Three protected 18650 cells with button tops, 18.6 mm in diameter and 68.5 to 70 mm long, power a small robot that often falls over. The holder keeps them side by side in series, and users change them by hand from above. It stands on a deck 80 mm deep and is fixed by two M3 countersunk screws 40 mm apart on the deck's centre line, across the cells; the next deck is 25 mm higher. Contacts are strips 7.5 mm wide and 0.3 mm thick, held by 3 mm eyelets with heads 4.6 mm wide and 0.6 mm high. At each minus pole a 6 mm coil spring, 8 mm long when free, should press with about 7 N at 4.2 mm. Both 1.4 mm leads leave at the front, and the one from the rear must not be pinched by a cell. Volume: 2,000 a year.

Clips, contact seats and lead passages in one insulating piece call for injection moulding, in black ABS that can flex at the clips.

The body is 61.2 x 78 mm, inside the deck's 80 mm. The end walls stand 74.4 mm apart inside, which leaves a 69 mm cell its 4.2 mm of spring. Bays at 19.8 mm pitch share dividers 1 mm thick.

Barbs of 0.7 mm on the side walls and 0.4 mm on the dividers hold the cells in a fall. The dividers must bend into the outer bays, so the middle cell goes in first and comes out last. A ramp above each plus contact pushes the cell back on its spring as it is pressed down. Openings through the floor let the mould form barbs and ramps; two slides form the end walls.

The floor stands 1.8 mm above the deck, so the 1.4 mm rear lead runs beneath it. Screw heads are sunk 0.6 mm below the floor, and each bay is marked plus and minus.

The part in build123d (millimetres):

```python
"""Cell holder."""

import math
from build123d import *

DRAFT = 0.6  # degrees, on moulded walls
HOLDER_SCREW_PITCH = 40
SCREW_HOLE = 3.2
CELL_D = 18.6
CELL_PITCH = 19.8
PLUS_ENDS = [(-1, -1), (0, 1), (1, -1)]  # bay and wall of each cell's plus pole
HOLDER_W, HOLDER_L, HOLDER_H, HOLDER_CORNER, HOLDER_FEET = 61.2, 78, 19, 6.5, 1.8
HOLDER_END, HOLDER_FLOOR, HOLDER_HEEL, HOLDER_EDGE = 1.8, 1.5, 1, 0.6
HEAD_SUNK = 0.6
CLIP_AT, CLIP_L, CLIP_TOP, CLIP_BARB = 21, 19, 18.5, 0.7
DIVIDER_L, DIVIDER_T, DIVIDER_CLIP_L, DIVIDER_BARB = 48, 1, 14, 0.4
EYELET_D, EYELET_HEAD, EYELET_RECESS = 3, (4.6, 0.6), (9, 0.5)
RAMP_W, RAMP_WINDOW = 1.1, (3, 2.5)
POLE_MARK, POLE_MARK_DEPTH, POLE_MARK_AT = (6, 1.2), 0.3, 26
LEAD_HOLES, LEAD_HOLE_D, LINK_WINDOW = [(-12, 6), (-8, 5.2)], 2.6, (1.8, 8)
LEAD_SLOT, LEAD_SLOT_AT = (8.5, 2.2), 30
STRIP_W = 7.5
STRIP_T = 0.3
LINK_RIB = (1.2, 0.9)  # the window cuts this rib into two lugs, between which the link strip cannot swing
PITCH = 2.54
FLOOR_TOP = HOLDER_FEET + HOLDER_FLOOR
CELL_Z = FLOOR_TOP + CELL_D / 2
CURL_Z = HOLDER_FEET + HOLDER_H - HOLDER_CORNER
SLOPE = math.tan(math.radians(DRAFT))
END_INSIDE = HOLDER_L / 2 - HOLDER_END
CELL_TIP = END_INSIDE - STRIP_T - EYELET_HEAD[1]
BAY_R = (CELL_PITCH - DIVIDER_T) / 2
SIDE_TIP, DIVIDER_TIP = [(CELL_D / 2 - barb, CELL_Z + math.sqrt(BAY_R ** 2 - (CELL_D / 2 - barb) ** 2)) for barb in (CLIP_BARB, DIVIDER_BARB)]  # from the cell's axis, and the height
HOLDER_TOP = HOLDER_FEET + HOLDER_H
RAMP_Z = CELL_Z + STRIP_W / 2 + 0.3
LEAD_SLOTS = [(-LEAD_HOLES[0][0], LEAD_SLOT_AT), (LEAD_HOLES[1][0], -LEAD_SLOT_AT)]
CUT = Mode.SUBTRACT
ON_FLOOR = (Align.CENTER, Align.CENTER, Align.MIN)


def row(count, pitch=PITCH):
    return [(k - (count - 1) / 2) * pitch for k in range(count)]


HOLDER_SCREWS = [(x, 0) for x in row(2, HOLDER_SCREW_PITCH)]


def section(*points, plane=Plane.XZ):
    """A closed outline of straight lines."""
    return plane * Face(Wire.make_polygon(points))


def holder_outline():
    """The outline of an end wall: drafted below the curl, round above it."""
    x, top = HOLDER_W / 2, HOLDER_TOP
    with BuildSketch(Plane.XZ) as outline:
        with BuildLine():
            foot = x - SLOPE * (CURL_Z - HOLDER_FEET)
            Polyline((x, CURL_Z), (foot, HOLDER_FEET), (-foot, HOLDER_FEET), (-x, CURL_Z))
            RadiusArc((-x, CURL_Z), (HOLDER_CORNER - x, top), HOLDER_CORNER)
            Line((HOLDER_CORNER - x, top), (x - HOLDER_CORNER, top))
            RadiusArc((x - HOLDER_CORNER, top), (x, CURL_Z), HOLDER_CORNER)
        make_face()
        fillet(outline.vertices().group_by(Axis.Y)[0], HOLDER_HEEL)
    return outline.sketch


def holder_room():
    """All that lies between the end walls and above the floor and the side walls, but for clips, dividers, ribs and ramps."""
    x, top = CELL_PITCH + BAY_R, FLOOR_TOP + HOLDER_H
    with BuildPart() as room:
        side = [(x - SLOPE * (CURL_Z - FLOOR_TOP), FLOOR_TOP), (x, CURL_Z), (HOLDER_W, CURL_Z), (HOLDER_W, top)]
        extrude(section(*side, *[(-u, z) for u, z in side[::-1]]), amount=HOLDER_L, both=True)
        ends = [(END_INSIDE + SLOPE * (z - CELL_Z), z) for z in (FLOOR_TOP, top)]
        extrude(section(*ends, *[(-y, z) for y, z in ends[::-1]], plane=Plane.YZ), amount=HOLDER_W, both=True, mode=Mode.INTERSECT)
        with BuildSketch(Plane.XY.offset(FLOOR_TOP)), PolarLocations(0, 2), Locations((CELL_PITCH / 2, -END_INSIDE)):
            Rectangle(LINK_RIB[0] + 0.2, 2 * LINK_RIB[1] + 0.2)
        extrude(amount=HOLDER_H, taper=DRAFT, mode=CUT)
    return room.part


def lengthwise(y, *steps):
    """A side view that is symmetric about y, from (half length, height) steps."""
    return section(*[(y + u, z) for u, z in steps], *[(y - u, z) for u, z in steps[::-1]], plane=Plane.YZ)


def clips():
    """The lengths of side wall and divider that rise over the cells' middle, each with a lead-in above its barb."""
    with BuildPart() as side:
        x = CELL_PITCH + SIDE_TIP[0]
        extrude(section((x - 0.03, CELL_Z), (HOLDER_W, CELL_Z), (HOLDER_W, CLIP_TOP), (x + 0.3, CLIP_TOP), (x, SIDE_TIP[1] + 0.3)), amount=HOLDER_L / 2, both=True)
        extrude(holder_outline(), amount=HOLDER_L / 2, both=True, mode=Mode.INTERSECT)
        extrude([lengthwise(y, (CLIP_L / 2 + 0.05, CELL_Z), (CLIP_L / 2, CURL_Z), (CLIP_L / 2 - 2.5, CLIP_TOP)) for y in (-CLIP_AT, CLIP_AT)],
                amount=HOLDER_W, both=True, mode=Mode.INTERSECT)
    with BuildPart() as divider:
        x, back = DIVIDER_TIP[0], BAY_R + DIVIDER_T
        extrude(section((x - 0.03, CELL_Z), (back, CELL_Z), (back - 0.1, CLIP_TOP), (BAY_R + 0.2, CLIP_TOP), (x, DIVIDER_TIP[1] + 0.3)), amount=DIVIDER_CLIP_L, both=True)
        extrude(lengthwise(0, (DIVIDER_CLIP_L / 2, CELL_Z), (DIVIDER_CLIP_L / 2 - 1.5, CLIP_TOP)), amount=HOLDER_W, both=True, mode=Mode.INTERSECT)
        with BuildSketch(Plane.XY.offset(CELL_Z)), Locations((CELL_PITCH / 2, 0)):
            Rectangle(DIVIDER_T, DIVIDER_L)
        extrude(amount=FLOOR_TOP - CELL_Z, taper=-DRAFT)
    with BuildPart() as both:
        add([side.part, divider.part])
        mirror(about=Plane.YZ)
    return both.part


def clip_windows():
    """The room under each barb, open through the floor so that the mould can form it."""
    with BuildPart() as windows:
        for bay, y, length, barb in ((CELL_PITCH, -CLIP_AT, CLIP_L, SIDE_TIP), (CELL_PITCH, CLIP_AT, CLIP_L, SIDE_TIP), (0, 0, DIVIDER_CLIP_L, DIVIDER_TIP)):
            with BuildPart() as window:
                x, tip = bay + BAY_R, (bay + barb[0], barb[1])
                with BuildSketch(Plane.XZ):
                    with BuildLine():
                        Polyline(tip, (x - 2, tip[1]), (x - 2.3, 0), (x + SLOPE * CELL_Z, 0), (x, CELL_Z))
                        RadiusArc((x, CELL_Z), tip, -BAY_R)
                    make_face()
                extrude(amount=HOLDER_L / 2, both=True)
                extrude(lengthwise(y, (length / 2 + 0.5, 0), (length / 2 + 0.3, CLIP_TOP)), amount=HOLDER_W, both=True, mode=Mode.INTERSECT)
        mirror(about=Plane.YZ)
    return windows.part


def at_plus_ends():
    """The middle of each bay, turned so that +y looks at its plus pole."""
    return Locations(*[Location((bay * CELL_PITCH, 0, 0), 90 - 90 * side) for bay, side in PLUS_ENDS])


def ramps():
    """A wedge on the wall above each plus contact, which pushes the cell back on its spring as it is pressed down."""
    back, crest = END_INSIDE + 0.5, CELL_TIP + 0.05
    with BuildPart() as ramp:
        extrude(section((back, RAMP_Z), (crest, RAMP_Z), (END_INSIDE + 0.2, HOLDER_TOP), (back, HOLDER_TOP), plane=Plane.YZ), amount=RAMP_W, both=True)
        extrude(section((-RAMP_W / 2, RAMP_Z), (RAMP_W / 2, RAMP_Z), (RAMP_W / 2 - 0.1, HOLDER_TOP), (0.1 - RAMP_W / 2, HOLDER_TOP)), amount=HOLDER_L, both=True, mode=Mode.INTERSECT)
    with BuildPart() as three, at_plus_ends():
        add(ramp.part)
    return three.part


def ramp_windows():
    """The room under each ramp, open through the floor so that the mould can form it."""
    (wide, deep), wall = RAMP_WINDOW, END_INSIDE + SLOPE * (RAMP_Z - CELL_Z)
    with BuildPart() as window:
        extrude(section((wall, RAMP_Z), (wall - deep, RAMP_Z), (wall - deep - 0.8, 0), (wall + SLOPE * RAMP_Z, 0), plane=Plane.YZ), amount=wide, both=True)
        extrude(section((-wide / 2, RAMP_Z), (wide / 2, RAMP_Z), (wide / 2 + 0.8, 0), (-wide / 2 - 0.8, 0)), amount=HOLDER_L, both=True, mode=Mode.INTERSECT)
    with BuildPart() as three, at_plus_ends():
        add(window.part)
    return three.part


def floor_recesses():
    """A plus and a minus in each bay, and two slots by which the minus lead passes under the floor, out of the cells' reach."""
    with BuildSketch(Plane.XY.offset(FLOOR_TOP)) as marks, at_plus_ends():
        with Locations((0, POLE_MARK_AT), (0, -POLE_MARK_AT)):
            Rectangle(*POLE_MARK)
        with Locations((0, POLE_MARK_AT)):
            Rectangle(*POLE_MARK, rotation=90)
    with BuildSketch(Plane.XY.offset(FLOOR_TOP)) as slots, Locations(*LEAD_SLOTS):
        SlotOverall(*LEAD_SLOT, rotation=90)
    with BuildPart() as recesses:
        extrude(marks.sketch, amount=-POLE_MARK_DEPTH)
        extrude(slots.sketch, amount=-HOLDER_FLOOR, taper=2 * DRAFT)
    return recesses.part


def end_wall_openings(side):
    """The eyelet holes, their recesses and the link's window in the front (-1) or rear (1) wall; the leads leave at the front."""
    face = Plane(origin=(0, side * HOLDER_L / 2, 0), x_dir=(-side, 0, 0), z_dir=(0, side, 0))
    with BuildPart() as openings:
        with BuildSketch(face):
            with Locations((0, CELL_Z)), GridLocations(CELL_PITCH, 0, 3, 1):
                Circle(EYELET_D / 2 + 0.05)
            with Locations((CELL_PITCH / 2, CELL_Z)):
                Rectangle(*LINK_WINDOW)
            if side < 0:
                with Locations(*LEAD_HOLES):
                    Circle(LEAD_HOLE_D / 2)
        extrude(amount=-HOLDER_END - LINK_RIB[1] - 0.3)
        with BuildSketch(face), Locations((0, CELL_Z)), GridLocations(CELL_PITCH, 0, 3, 1):
            Circle(EYELET_RECESS[0] / 2)
        extrude(amount=-EYELET_RECESS[1])
    return openings.part


with BuildPart() as holder:
    extrude(holder_outline(), amount=HOLDER_L / 2, both=True)
    fillet(holder.edges().filter_by(Axis.Y, reverse=True), HOLDER_EDGE)
    add(holder_room(), mode=CUT)
    add([clips(), ramps()])
    add([clip_windows(), ramp_windows(), floor_recesses()], mode=CUT)
    with Locations(*HOLDER_SCREWS):  # screw pads and feet
        Cone(4.7, 4.9, HOLDER_FEET, align=ON_FLOOR)
    with GridLocations(HOLDER_SCREW_PITCH, HOLDER_L - 12, 2, 2):
        Cone(1.2, 1.4, HOLDER_FEET, align=ON_FLOOR)
    with Locations(*[(x, y, FLOOR_TOP - HEAD_SUNK) for x, y in HOLDER_SCREWS]):  # the heads lie clear of the cells
        CounterSinkHole(SCREW_HOLE / 2, 3.36, FLOOR_TOP, 90)
        Cone(3.4, 3.5, HEAD_SUNK, align=ON_FLOOR, mode=CUT)
    for side in (-1, 1):
        add(end_wall_openings(side), mode=CUT)

result = holder.part
```
